Three claws lift a wafer in a plasma etch chamber, driven by one rod at the side. Design the part that joins them to it.

Radii run from the chamber's axis, heights from its floor, with the claws down.

- Rod: 15.96 across, M6 thread in its end, at radius 152; top at 7.
- Claw posts: three, 8 thick and 20 wide, standing on your part at radius 149 and height 12. One is opposite the rod, the others 120° on. Each has two M3 threads, 10 apart.
- Fixed guide pin: 8 across, opposite the rod at radius 161. It must stop your part turning about the rod.
- Floor: a pumping hole of 230 must stay open. Its screen, 262 across and 2 thick, has tongues that run out to screw heads 6 high, outside radius 168.

Travel is 25 upward, with 0.3 kg on the claws. Expect 1e-6 mbar, fluorine gases and 80 °C; 30 a year.

The rod stands at one side and the pumping hole must stay open, so the part is a flat ring: 330 outside, 270 inside, 8 thick. Its bore clears the screen's disc, and its rim passes 3 inside the screw heads. Lowered, it hangs 4 above the floor, 2 over the tongues.

It is turned from 6061-T6 plate and hard anodised, against fluorine and against wear at the guide pin.

A seat of 16, reamed 3 deep from below, places the ring on the rod. Its 16 and the fork's 8.2 are sizes after anodising: a hard coat of 0.05 narrows each by about 0.05, and the rod has only 0.04 of play. Its flat floor takes the overhang: 3 N x 152 mm = 0.46 N m from the load, plus the ring's own weight. That leaves 5 mm under the M6 screw's head.

Opposite, a fork 8.2 wide runs on the pin with 0.1 play each side. It is open at the rim, so the pin only aims the ring and doesn't fight the rod over its position. The six M3 holes are counterbored 3.5 from below, which keeps the heads inside the ring.

The part in build123d (millimetres):

```python
"""Lift ring. z = 0 is its underside, 4 above the chamber's floor with the claws down; the rod stands toward -x."""

from build123d import *

UP = (0, 0, 1)
RIGHT = (1, 0, 0)
ON_BASE = (Align.CENTER, Align.CENTER, Align.MIN)


def pair(y, x=0):
    return [(x, -y), (x, y)]


CLEARANCE = {3: 3.4, 4: 4.5, 5: 5.5, 6: 6.6, 8: 9}
COUNTERBORE = {3: 6.5, 4: 8, 5: 10, 6: 11, 8: 15}
SUNK_HEAD = {3: 3.5, 5: 5.5, 6: 6.2}
LEAD_IN = 0.5
LIFT_X = -152
LIFT_ROD_D = 16
CLAW_ANGLES = (0, 120, 240)
CLAW_R = 149
CLAW_SCREWS = pair(5)
LIFT_RING_D = 330
LIFT_RING_BORE = 270
LIFT_RING_T = 8
RING_SEAT = 3
RING_GUIDE_X = 161
RING_GUIDE_D = 8
RING_GUIDE_PLAY = 0.2


def level(points, z, x=0, y=0):
    return [(x + u, y + v, z) for u, v in points]


def facing(point, way):
    """A place whose z runs along way; on upright faces its x lies level."""
    return Plane(point, RIGHT if way[2] else (-way[1], way[0], 0), way).location


def disc(d, z0, z1, mode=Mode.ADD):
    with Locations((0, 0, z0)):
        Cylinder(d / 2, z1 - z0, align=ON_BASE, mode=mode)


def bore(d, z0, z1):
    disc(d, z0, z1, Mode.SUBTRACT)


def drill(points, way, d, depth):
    with Locations(*[facing(p, way) for p in points]):
        Cylinder(d / 2, depth, align=ON_BASE, mode=Mode.SUBTRACT)


def ream(points, way, d, depth):
    """Reamed or bored seats, with a lead-in."""
    drill(points, way, d, depth)
    with Locations(*[facing(p, way) for p in points]):
        Cone(d / 2 + LEAD_IN, d / 2, LEAD_IN, align=ON_BASE, mode=Mode.SUBTRACT)


def screw_holes(points, way, size, depth, sunk=0):
    drill(points, way, CLEARANCE[size], depth)
    if sunk:
        drill(points, way, COUNTERBORE[size], sunk)


def claw_screws(z):
    return [tuple((Rot(0, 0, a) * Pos(p)).position) for a in CLAW_ANGLES for p in level(CLAW_SCREWS, z, CLAW_R)]


with BuildPart() as ring:
    disc(LIFT_RING_D, 0, LIFT_RING_T)
    bore(LIFT_RING_BORE, 0, LIFT_RING_T)
    screw_holes(claw_screws(0), UP, 3, LIFT_RING_T, SUNK_HEAD[3])
    screw_holes([(LIFT_X, 0, 0)], UP, 6, LIFT_RING_T)
    ream([(LIFT_X, 0, 0)], UP, LIFT_ROD_D, RING_SEAT)
    with BuildSketch():  # the fork that runs on the guide
        SlotCenterPoint((LIFT_RING_D / 2, 0), (RING_GUIDE_X - 1, 0), RING_GUIDE_D + RING_GUIDE_PLAY)
    extrude(amount=LIFT_RING_T, mode=Mode.SUBTRACT)

result = ring.part
```
